Two side walls of a wafer cassette, 370.4 mm apart, need a cross-member near the front that also seats the cassette on a load port. From the frames' centre, with heights from the walls' underside, two port pins stand 115 mm either side and 80 mm ahead; they suit 90 degree vees pointing at the centre, with apexes 13.7 mm high, and each carries about 40 N. A third pin, behind the centre, meets a like vee in the rear cross-member. M4 screws come through the walls 7 mm high, 46 and 88 mm ahead of centre, and reach 7.5 mm in; the walls step inward 19 mm up, the lowest frame passes at 30 mm, and nothing may touch a table under the walls. Cleanroom use with water washing, docked many times a day, 300 a year.

Pin seats set where every frame ends up, so the vees are cut straight into the cross-member and not into inserts that could shift. It is milled from 6063-T6 with length and vees in one set-up, then hard anodised, because the pins rub there at each docking.

Two blocks run from 78 to 129 mm either side of the middle and cover the pins at 115. Each vee points at the frames' centre, as does the third at the rear, so on all three the cassette centres itself and stays centred as it warms. Above the 13.7 mm apex there is still 5.3 mm of metal.

Elsewhere the 58 mm wide deck is only 4.5 mm thick, to save mass. Its top is 19 mm high, right under the walls' step. The end feet are 10 mm thick and tapped M4, which takes the 7.5 mm of screw. Feet and blocks end 0.5 mm above the walls' underside, so the walls alone stand on a table.

CAD program (build123d, mm):

```python
"""Front base: x across, y to the rear, z up from the walls' underside; the origin is 67 ahead of the frames' centre."""

from build123d import *

WIDTH = 394.4
WALL_T = 12
DECK_Z = 19
HALF, SPAN = WIDTH / 2, WIDTH - 2 * WALL_T
FRONT_BASE_Y, FRONT_BASE_W, FRONT_SCREW_PITCH = -67, 58, 42
FOOT_Z = 0.5
FOOT_W = 10
DECK_T = 4.5
DECK_CHAMFER = 0.8
BASE_SCREW_Z = 7
BAY_Z, BLOCK_IN, BLOCK_OUT = DECK_Z - DECK_T, 78, 129
PORT_PIN_X, PORT_PIN_Y, VEE_H = 115, -80, 14.5
PORT_Z = -0.8  # SEMI G77: docked, the walls stand up to 1 clear of the port's plane


def facing(point, normal):
    """The place of a hole or screw on a face."""
    return Plane(origin=point, z_dir=normal).location


def base(width, screw_pitch):
    """A deck on two end feet."""
    with BuildPart() as deck:
        with BuildSketch(Plane.XY.offset(FOOT_Z)):
            Rectangle(SPAN, width)
        extrude(amount=DECK_Z - FOOT_Z)
        chamfer(deck.edges().filter_by(Axis.X).group_by(Axis.Z)[-1], DECK_CHAMFER)
        with BuildSketch():
            Rectangle(SPAN - 2 * FOOT_W, width)
        extrude(amount=BAY_Z, mode=Mode.SUBTRACT)
        with Locations([facing((s * SPAN / 2, t * screw_pitch / 2, BASE_SCREW_Z), (s, 0, 0)) for s in (-1, 1) for t in (-1, 1)]):
            Hole(4 / 2, FOOT_W)
    return deck.part


with BuildPart() as deck:
    with BuildSketch(Plane.XY.offset(FOOT_Z)):  # locating blocks
        with GridLocations(BLOCK_IN + BLOCK_OUT, 0, 2, 1):
            Rectangle(BLOCK_OUT - BLOCK_IN, FRONT_BASE_W)
    extrude(amount=BAY_Z - FOOT_Z)
    for s in (-1, 1):
        with BuildSketch(Plane((0, -FRONT_BASE_Y, PORT_Z), x_dir=(0, 0, 1), z_dir=(s * PORT_PIN_X, PORT_PIN_Y, 0))):
            RegularPolygon(VEE_H, 4)
        extrude(amount=HALF, mode=Mode.SUBTRACT)
    add(base(FRONT_BASE_W, FRONT_SCREW_PITCH))

result = deck.part
```
